This shaft carries the double gripper arm of a tool changer. A turret turns it, and a rocker slides it 60 mm out and back. Positions are for the shaft drawn back, from the turret's roller plane, positive toward the arm.

- Turret: 30 mm square bore from -16 to 44 mm, lapped to its shaft, then 42 mm round up to 160 mm.
- Guide bush: 40 mm bore from 163 to 207.5 mm, then rod seal and wiper.
- Collar for the rocker: 60 mm across, 24 mm bore, 38 mm long, middle at -101 mm.
- The shaft is put in from the arm's side.
- Arm: clamped on a 40 mm diameter that ends at 898 mm, with an M12 end screw. The machine's steady bearing runs just behind it.
- Loads at rest: 215 N·m and 1,400 N endwise.
- Free play between turret and shaft: under 0.5 mm at 350 mm radius.
- Oil inside, coolant mist and chips outside.
- Yearly need: 150.

Bush, seal, steady bearing and arm all want a 40 mm round shaft, and the turret wants a square. I turn one 42CrMo4 bar, 1,029 mm long, and mill the square into it. It is induction-hardened between the end threads, because the bush and the steady bearing rub along it, then ground to 39.98 mm.

The square runs from -82 to 50 mm. Those 132 mm are the turret's 60, the stroke's 60 and 6 spare at each end, so the full 60 mm always engages. Ground to 29.99 mm, it has 0.01 mm of clearance, which gives 0.27 mm of play at 350 mm radius. It is the weakest section that carries the torque, at about 38 MPa (215 N·m / (0.208 × 30³ mm³)).

The 60 mm collar can't pass the turret's square, so it goes on from the rear. It sits on a 23.98 mm seat against the end of the square, and an M20 × 1 thread behind it takes a locknut. The outer end has the arm's M12 thread.

The model, in OpenSCAD:

```openscad
// Output shaft.

$fn = 96;
eps = 0.01;

CAM_Y = 25;
SLIP = 0.02;
SMALL_NUT = [20, 32, 9];
FRONT_Y = 174;
SQUARE = 30;
SQUARE_PLAY = 0.01;
SQUARE_END = 44;
TUBE_T = 10;
TUBE_Z = FRONT_Y - CAM_Y + TUBE_T;  // front face of the turret's bearing tube
NOSE_L = 63;
SHAFT_D = 40;
SHAFT_OUT = 676;
COLLAR_Z = -101;
COLLAR_W = 38;
COLLAR_BORE = 24;
SQUARE_Z = [COLLAR_Z + COLLAR_W / 2, SQUARE_END + 6];
SHAFT_Z = [COLLAR_Z - COLLAR_W / 2 - SMALL_NUT[2] - 2, TUBE_Z + NOSE_L + SHAFT_OUT];
ARM_THREAD = 12;
ARM_DEPTH = 26;
SHAFT = [
    [SMALL_NUT[0] - 2, SHAFT_Z[0]],
    [SMALL_NUT[0], SHAFT_Z[0] + 1],
    [SMALL_NUT[0], SQUARE_Z[0] - COLLAR_W + 3],
    [COLLAR_BORE - SLIP, SQUARE_Z[0] - COLLAR_W + 5],
    [COLLAR_BORE - SLIP, SQUARE_Z[0]],
    [SHAFT_D - SLIP, SQUARE_Z[0]],
    [SHAFT_D - SLIP, SHAFT_Z[1] - 4],
    [SHAFT_D - 3, SHAFT_Z[1]]
];  // takes the arm's 40 x 65 locking ring

// Half section of a solid turned piece from [diameter, z] points.
module section(outside) {
    polygon([
        [0, outside[0][1]],
        for (p = outside) [p[0] / 2, p[1]],
        [0, outside[len(outside) - 1][1]]
    ]);
}

difference() {
    rotate_extrude() section(SHAFT);

    translate([0, 0, SQUARE_Z[0] - eps])
        linear_extrude(SQUARE_Z[1] - SQUARE_Z[0] + eps)
            difference() {
                circle(SHAFT_D);
                square(SQUARE - SQUARE_PLAY, center = true);
            }

    // M12, for the arm's end washer
    translate([0, 0, SHAFT_Z[1] - ARM_DEPTH])
        cylinder(d = ARM_THREAD, h = ARM_DEPTH + eps);
}
```
